A driven wheel of an indoor delivery robot sits on a sprung arm, and the arm needs a pin to swing on. The pin passes through two 12 mm reamed holes in 4 mm steel flanges that measure 126.8 mm over their outsides. Between them lie the arm's two polymer bushes, 12 mm bore and 5 mm long, one close beside each flange.

The arm swings 6.4 degrees down and 1.5 degrees up, all day long. The worst loads are 260 N vertical, shared by the two ends, or about 480 N sideways at each end when the tyre grips hard. The place is low under the chassis, with dust and mop water. A service technician must be able to take the pin out with hand tools. We use 4,000 a year.

The bushes want a smooth shaft that doesn't rust, since corrosion would grind the polymer away. That settles stainless steel, and 303 turns well. Plated steel would wear through its coat where the arm swings.

I turn the shank to 11.95 mm, a sliding fit in the 12 mm holes. Strength is no issue: 480 N on a bush of 12 x 5 mm is 8 MPa, and the shear in the pin is lower still.

A 16 x 3 mm head stops one end. At the other, a groove 10 mm in diameter and 1.25 mm wide takes a standard size 10 retaining clip, which comes off with a screwdriver. The groove begins 127.2 mm from the head, so the pin keeps 0.4 mm of end play over the flanges. The shank runs on to 131.8 mm and ends in a 0.8 mm chamfer that finds the second flange.

CAD program (CadQuery, mm):

```python
"""Pivot pin."""

import cadquery as cq

THICK = 4
PIVOT_D = 12
ARM_W = 116
CLEVIS_W = ARM_W + 2 * THICK + 2.8  # two bush flanges, and 0.8 for the bends' scatter

PIN_D, PIN_HEAD, PIN_GROOVE, PIN_LENGTH = PIVOT_D - 0.05, (16, 3), (10, 1.25, CLEVIS_W + 0.4), CLEVIS_W + 5

r, (head_d, head_h), (groove_d, groove_w, groove_z) = PIN_D / 2, PIN_HEAD, PIN_GROOVE  # groove for a DIN 6799 size 10 clip

result = (
    cq.Workplane("XZ")
    .polyline([
        (0, -head_h), (head_d / 2, -head_h), (head_d / 2, 0), (r, 0),
        (r, groove_z), (groove_d / 2, groove_z), (groove_d / 2, groove_z + groove_w), (r, groove_z + groove_w),
        (r, PIN_LENGTH - 0.8), (r - 0.8, PIN_LENGTH), (0, PIN_LENGTH),
    ])
    .close()
    .revolve(360, (0, 0, 0), (0, 1, 0))
)
```
